We need the end closure for a control column on the side of a benchtop oven. The same part must close top and bottom, so 600 a year for 300 ovens. It joins the column's four sides and keeps fingers and dropped objects away from 220 V wiring.

Take x from the oven's side wall and y from the column front's outer face, in mm.

- Oven wall at x 0 and column front, inner face at y 1.5: permanent joints.
- Side cover, inner face at x 168.5: removable, three 4.2 tapping screws at y 73, 273 and 473.
- Rear panel, inner face at y 544.5: removable, two such screws at x 30 and 140.

All screw lines lie 11 mm from the column's end. The neighbours' own folded edges stop 21 mm from it, except the outer edges of front and rear panel, which lap outside this part. The two removable panels, with what they carry, weigh about 8 kg together, shared between the two ends. Indoor air.

Two sides of the column are permanent and two come off, and all four need something to hold to. A shallow tray gives each of them a flange. It is laser-cut from 1.52 mm DC01 and folded up on four sides, with relieved corners so that the bends don't collide.

The flanges are 20 mm high: enough for a screw line at 11 mm, and still inside the 21 mm that the neighbouring edges leave free. Two of them are spot-welded to the oven's wall and the column front. The other two take the tapping screws in 3.3 mm holes, so no nuts are needed.

Turned over for the other end of the column, the tray swaps front and rear. I therefore pierce both end flanges alike. Two holes stay unused behind the welded front, and one part serves top and bottom. The sheet itself has no openings. Left open, the four corner reliefs would miss the brief: each is a hole about 3.5 mm square, too small for a finger, but a wire end dropped on the column's top can fall through onto the wiring. So the flanges run on past their bends until they nearly meet, and all four corners are TIG-welded shut over copper backing before the tray is fitted. The welds go up the flanges' full height, because the neighbours' folded edges stop short of it. They are ground flush, and rounded to 3 mm outside to clear the folds of the front and rear panels.

The model, in FreeCAD:

```python
"""Column tray. Top or bottom of the column; both ends are pierced, so that one piece serves for both.

Drawn as the bottom one, flanges up. The origin is the middle of the sheet's outer face, at x 84.24 and y 273 in the brief.
"""

import FreeCAD as App
import Part
from FreeCAD import Vector

T = 1.52  # sheet thickness
PILOT = {2.9: 2.3, 3.5: 2.8, 4.2: 3.3}  # holes that tapping screws cut their thread in
HALF_H = 381
DEPTH = 636
FLANGE = 20
COLUMN_W = 170
COLUMN_Y = 90
SEAM_Z = HALF_H - 11
SIDE_SCREW_Y, SERVICE_SCREW_X = (-200, 0, 200), (-55, 55)
X, Y = Vector(1, 0, 0), Vector(0, 1, 0)


def rounded_block(width, length, height, z, r):
    """A block standing on height z, all its edges rounded but the upper four."""
    block = Part.makeBox(width, length, height, Vector(-width / 2, -length / 2, z))
    edges = [e for e in block.Edges if e.CenterOfMass.z < z + height - 1e-3]
    return block.makeFillet(r, edges)


def tray(length, width, height, t=T):
    """A sheet on z = 0 with four flanges folded up; its corners are drawn welded shut and ground round."""
    outside = rounded_block(length, width, height, 0, 2 * t)
    inside = rounded_block(length - 2 * t, width - 2 * t, height, t, t)
    return outside.cut(inside)


def drill(shape, places, d, depth):
    """Cuts holes down to depth at places (point, outward direction)."""
    return shape.cut([Part.makeCylinder(d / 2, depth, point, out * -1) for point, out in places])


width, length, z = COLUMN_W - T, DEPTH - COLUMN_Y - 2 * T, HALF_H - SEAM_Z
lid = tray(width, length, FLANGE)
lid = drill(lid, [(Vector(width / 2, y, z), X) for y in SIDE_SCREW_Y], PILOT[4.2], T)
lid = drill(lid, [(Vector(x + T / 2, s * length / 2, z), Y * s) for x in SERVICE_SCREW_X for s in (-1, 1)], PILOT[4.2], T)

result = lid
Part.show(result)
```
